An electric motor drives a boring spindle in line with it, through an elastic spider. This is the half that sits on the motor's shaft. Production is 600 a year.

Datum: the end face of the shaft, which is 19 in diameter, 40 long, with a 6 × 6 × 32 key. A housing with a 36 bore surrounds the shaft. The face of the driven half is 13 beyond the datum, and it has two claws of its own.

The spider is 30 in diameter and 10 wide, with a 16 core and four teeth, each 6 thick, at right angles. Each tooth sits between one of our claws and one of the other half's.

The motor gives 4.2 N m at 3,400 rpm and up to 8.4 N m in a jam. The part must not creep along the shaft. It is fitted before the housing goes on, and it runs dry.

The 36 mm housing leaves little room, so I hold the body to 32 mm: 2 mm clear all round. It is 36 mm long, flush with the shaft's end, and bored to 19 H7. Over the keyway 3.7 mm of wall remains. In a jam the key carries 8,400 / 9.5 = 884 N, about 14 MPa on the 2.5 × 26 mm of flank that it bears on, easy for C45.

Two claws reach 11.5 mm past the face. That covers the spider and stops 1.5 mm short of the other half. Their inside clears the spider's core at 19 mm diameter. Each pushes with 8.4 / (2 × 0.0123) = 340 N.

Two M6 set screws, at right angles to the key, stop it creeping; 6 mm screws sink into the 6.5 mm wall, so nothing sticks out at speed. It is turned, the claws are milled and the keyway broached, then it is blackened.

The model, in OpenSCAD:

```openscad
// Drive coupling. Keyed on the motor's shaft, flush with its end, and kept there by two set screws; its claws drive the spider.

$fn = 96;

EDGE = 0.5;
MOTOR_SHAFT = 19;
MOTOR_KEY_W = 6;
MOTOR_KEY_HUB = 2.8;
SPIDER_TOOTH = 6;
CLAW_L = 11.5;
COUPLING_D = 32;
COUPLING_L = 36;
COUPLING_SCREWS = [10, 26];
eps = 0.01;

// Two claws on the y axis; a tooth of the spider lies on each diagonal.
module claws() {
    intersection() {
        translate([0, 0, -CLAW_L])
            cylinder(d = COUPLING_D, h = CLAW_L + eps);
        translate([0, 0, -CLAW_L - eps])
            linear_extrude(CLAW_L + 3 * eps)
                for (a = [90, 270])
                    rotate(a)
                        translate([SPIDER_TOOTH / 2 / sin(45), 0])
                            polygon([[0, 0], [COUPLING_D, -COUPLING_D], [COUPLING_D, COUPLING_D]]);
    }
}

module body() {
    cylinder(d = COUPLING_D, h = COUPLING_L - EDGE);
    translate([0, 0, COUPLING_L - EDGE])
        cylinder(d1 = COUPLING_D, d2 = COUPLING_D - 2 * EDGE, h = EDGE);
}

module bore() {
    translate([0, 0, -CLAW_L - eps])
        cylinder(d = MOTOR_SHAFT, h = CLAW_L + COUPLING_L + 2 * eps);
    translate([0, 0, COUPLING_L - EDGE])
        cylinder(d1 = MOTOR_SHAFT, d2 = MOTOR_SHAFT + 2 * (EDGE + eps), h = EDGE + eps);
}

module keyway() {
    translate([0, -MOTOR_KEY_W / 2, -eps])
        cube([MOTOR_SHAFT / 2 + MOTOR_KEY_HUB, MOTOR_KEY_W, COUPLING_L + 2 * eps]);
}

// Tapped holes through a wall, at the thread's major diameter.
module tap_through(d, depth) {
    rotate([-90, 0, 0])
        cylinder(d = d, h = depth + eps);
}

difference() {
    union() {
        body();
        claws();
    }
    bore();
    keyway();
    for (z = COUPLING_SCREWS)
        translate([0, 0, z])
            tap_through(6, COUPLING_D / 2);
}
```
